A gripper jaw slides 4 mm outward, driven by a central cam, and carries the customer's finger. Heights are from the guide slot's floor; radii are from the gripper's axis, jaw shut.

- Guide: T-slot 14 × 6 mm with an 8.4 mm neck opening, from radius 15.3 to 30.
- Cam: top at height 4.0, rising 5.75. Its ramp leans outward going down, 35 degrees from the axis. Measured square to the ramp from the centre of the cam's top, its T-slot is 8.4 mm wide from 2.7 to 5.4, and 4.4 mm wide from there to 8.4.
- Centre plate: underside at 10.4, edge at radius 10.5.
- Finger: face at 21.5, centred at radius 21.5; 8 mm channel, 2 mm cross key, two M4 screws 11 mm apart.
- Rubber cover: 1.8 mm lip from 16.6 to 18.4, window 15.8 × 6.3 mm. Its skirt is at radius 34.8 at the floor, widening upward to 35.6.
- Load: 98 N radially, 20 mm above the finger face.
- Dust, oil mist.
- 3,600 a year.

Sliding under a tipping load asks for a hard, close-fitting foot. The jaw is milled from 42CrMo4 flat bar, hardened below its threads, ground on the foot and nickel plated against rust. The foot is 13.94 by 5.94 mm, with rounded ends so that it does not scrape the guide.

Inward, a nose passes under the centre plate and ends in a T-hook. A 4 mm web fits the cam's 4.4 mm mouth, and grooves 3.12 mm wide take its 3.0 mm lips. The hook pulls the jaw shut; the heel behind the grooves takes the opening push.

The neck is 20 by 8 mm. Its weakest section is the cover's groove, where the M4 holes pass through: 98 N × 25 mm over about 220 mm³ is 11 MPa.

The back leans in, from 10 mm outward of centre to 8 mm at the sole. A straight back would reach radius 35.5 when open and strike the skirt at 34.8.

Two pads with a key slot between them locate the finger.

The part in CadQuery (millimetres):

```python
"""Jaw. Its origin lies on its sole, under the key slot, at radius JAW_R when shut; x points outward.

HEIGHT, SLOT_Z, CAM_TOP_Z, JAW_Z, COVER_TOP_Z and LIP_Z are heights above the gripper's base, which is 43.5 below the guide slot's floor.
"""

import math
import cadquery as cq

DRILL_POINT = 140
RUN_OUT = 3  # pitches drilled beyond a blind thread
MOUTH = 0.3  # chamfer at the mouth of a tapped or reamed hole
NICKEL_ROOM = 0.02
GUIDE_PLAY = 0.06  # of a jaw's foot in its T-slot; 0.025 is left after coating
HEIGHT = 65
WEDGE = 35  # degrees from the axis
SLOT_Z = 43.5  # floor of the T-slots
SLOT_FOOT_W = 14
SLOT_FOOT_H = 6
CAM_TOP_Z = 47.5
RAMP_FLOOR, LIP_IN, LIP_OUT = 2.7, 5.4, 8.4
RAMP_PLAY, RAMP_CLEAR = 0.12, 0.25  # on the lips, and under the hook; no wheel gets under a lip, so lips and grooves are milled to size and hardened
JAW_R = 21.5  # shut; the cover's lobes leave room for the travel outward
JAW_Z = SLOT_Z + GUIDE_PLAY / 2
JAW_H = HEIGHT - SLOT_Z
JAW_L, JAW_W = 20, 8 - NICKEL_ROOM  # 8 h9 after plating, for the finger's channel
PAD_EDGE = 0.5
KEY_W, KEY_DEPTH = 2 + NICKEL_ROOM, 2.5  # 2 H9 after plating, for the finger's key
FINGER_D, FINGER_THREAD_PITCH, FINGER_DEPTH = 4, 0.7, 8  # M4 for the finger's screws
FINGER_PITCH = 11
FOOT_W, FOOT_H = SLOT_FOOT_W - GUIDE_PLAY, SLOT_FOOT_H - GUIDE_PLAY
FOOT_ROUND = 1  # both ends of the foot are rounded where they run
BACK_X, BACK_H = 8, 14  # the back leans in to the sole, and so clears the cover's skirt when open
NOSE_L, NOSE_H, NOSE_CORNER, WEB_W = 7.5, 9, 0.8, 4
HOOK_END = 0.5  # where the hook begins, measured down the ramp
RAMP_ORIGIN = (-JAW_R, 0, CAM_TOP_Z - JAW_Z)
HOOK_IN, HOOK_OUT, HEEL = RAMP_FLOOR + RAMP_CLEAR, LIP_IN - RAMP_PLAY / 2, LIP_OUT + RAMP_PLAY / 2  # the cam's lip runs between hook and heel
ROOT_RELIEF_X, ROOT_RELIEF_Z, ROOT_RELIEF_W, ROOT_RELIEF_DEPTH = -14.5, FOOT_H + 0.1, 2, 0.3  # run-out for the grinding wheel between neck and foot
LIP_GROOVE_W = 2  # takes the cover's window
LIP_GROOVE_SIDE, LIP_GROOVE_END, LIP_GROOVE_CORNER = 0.6, 1.5, 1.5  # its depths: the ends push and pull the cover
COVER_TOP_Z = 61
COVER_WALL = 0.9
COVER_PLAY = 0.1  # above and below the cover's lip, in its groove
LIP_Z = COVER_TOP_Z - COVER_WALL
LIP_GROOVE_Z = LIP_Z - COVER_PLAY - JAW_Z


def polar(radius, angle, z=0):
    return radius * math.cos(math.radians(angle)), radius * math.sin(math.radians(angle)), z


def point_length(d):
    return d / 2 / math.tan(math.radians(DRILL_POINT / 2))


def tapped(d, pitch, depth):
    """A blind tapped hole below z = 0."""
    drill = d - pitch
    drill_depth = depth + RUN_OUT * pitch
    points = [
        (0, 0),
        (d / 2 + MOUTH, 0),
        (d / 2, -MOUTH),
        (d / 2, -depth),
        (drill / 2, -depth),
        (drill / 2, -drill_depth),
        (0, -drill_depth - point_length(drill)),
    ]
    return cq.Workplane("XZ").polyline(points).close().revolve(360, (0, 0, 0), (0, 1, 0))


def slope(origin, angle=0):
    """The plane square to a ramp: x runs across the ramp, y out of it, z down along it."""
    down = polar(math.sin(math.radians(WEDGE)), angle, -math.cos(math.radians(WEDGE)))
    return cq.Plane(origin=origin, xDir=polar(1, angle + 90), normal=down)


def foot_corners():
    """The foot in side view, from the heel's lower end round by the back: the heel slopes with the ramp, the back leans."""
    heel = lambda z: RAMP_ORIGIN[0] + HEEL / math.cos(math.radians(WEDGE)) + (RAMP_ORIGIN[2] - z) * math.tan(math.radians(WEDGE))
    back = lambda z: BACK_X + (JAW_L / 2 - BACK_X) * z / BACK_H
    return [(end(z), z) for end, z in ((heel, 0), (back, 0), (back, FOOT_H), (heel, FOOT_H))]


def window(tight_side=0, tight_end=0):
    """The root of the groove round a jaw, and the cover's opening that grips it."""
    return (
        cq.Sketch()
        .rect(JAW_L - 2 * (LIP_GROOVE_END + tight_end), JAW_W - 2 * (LIP_GROOVE_SIDE + tight_side))
        .vertices()
        .fillet(LIP_GROOVE_CORNER)
    )


pad_l, front = (JAW_L - KEY_W) / 2, -JAW_L / 2 - NOSE_L

# Neck, nose and pads
side_view = [
    (front, 0),
    (BACK_X, 0),
    (JAW_L / 2, BACK_H),
    (JAW_L / 2, JAW_H - KEY_DEPTH),
    (-JAW_L / 2, JAW_H - KEY_DEPTH),
    (-JAW_L / 2, NOSE_H),
    (front, NOSE_H),
]
pads = (
    cq.Workplane("XY", origin=(0, 0, JAW_H - KEY_DEPTH))
    .rarray(pad_l + KEY_W, 1, 2, 1)
    .box(pad_l, JAW_W, KEY_DEPTH, centered=(True, True, False))
)
jaw = (
    cq.Workplane("XZ")
    .polyline(side_view)
    .close()
    .extrude(JAW_W / 2, both=True)
    .edges("|Y").edges("<Z").edges(">X")
    .fillet(FOOT_ROUND)
    .union(pads)
    .faces(">Z").edges()
    .chamfer(PAD_EDGE)
    .edges("|Z").edges("<X")
    .fillet(NOSE_CORNER)
)

# The T-hook: a sloping face, a blunt end, and on each side a groove for the cam's lip
hook_face = (
    cq.Workplane(slope(RAMP_ORIGIN))
    .moveTo(0, HOOK_IN - JAW_L / 2)
    .rect(FOOT_W, JAW_L)
    .extrude(2 * JAW_L, both=True)
)
lip_grooves = (
    cq.Workplane(slope(RAMP_ORIGIN))
    .pushPoints([(side * (WEB_W / 2 + FOOT_W / 4), (HOOK_OUT + HEEL) / 2) for side in (1, -1)])
    .rect(FOOT_W / 2, HEEL - HOOK_OUT)
    .extrude(2 * JAW_L, both=True)
)
hook_end = (
    cq.Workplane(slope(RAMP_ORIGIN))
    .workplane(offset=HOOK_END)
    .rect(FOOT_W, JAW_R - JAW_L / 2, centered=(True, False))
    .extrude(-NOSE_H)
)
jaw = jaw.cut(hook_face).cut(lip_grooves).cut(hook_end)

# The foot
foot = (
    cq.Workplane("XZ")
    .polyline(foot_corners())
    .close()
    .extrude(FOOT_W / 2, both=True)
    .edges("|Y")
    .filter(lambda edge: edge.Center().x > 0 or edge.Center().z > FOOT_H / 2)
    .fillet(FOOT_ROUND)
)
root_relief = (
    cq.Workplane("XY", origin=(ROOT_RELIEF_X, 0, ROOT_RELIEF_Z))
    .pushPoints([(0, -JAW_W / 2), (0, JAW_W / 2)])
    .box(JAW_L + NOSE_L, 2 * ROOT_RELIEF_DEPTH, ROOT_RELIEF_W, centered=(False, True, False))
)
jaw = jaw.union(foot).cut(root_relief)

# Groove for the cover
groove_root = cq.Workplane("XY", origin=(0, 0, LIP_GROOVE_Z)).placeSketch(window()).extrude(LIP_GROOVE_W)
groove = (
    cq.Workplane("XY", origin=(0, 0, LIP_GROOVE_Z))
    .rect(JAW_L + 2, JAW_W + 2)
    .extrude(LIP_GROOVE_W)
    .cut(groove_root)
)
jaw = jaw.cut(groove)
for x in (-FINGER_PITCH / 2, FINGER_PITCH / 2):
    jaw = jaw.cut(tapped(FINGER_D, FINGER_THREAD_PITCH, FINGER_DEPTH).translate((x, 0, JAW_H)))

result = jaw
```
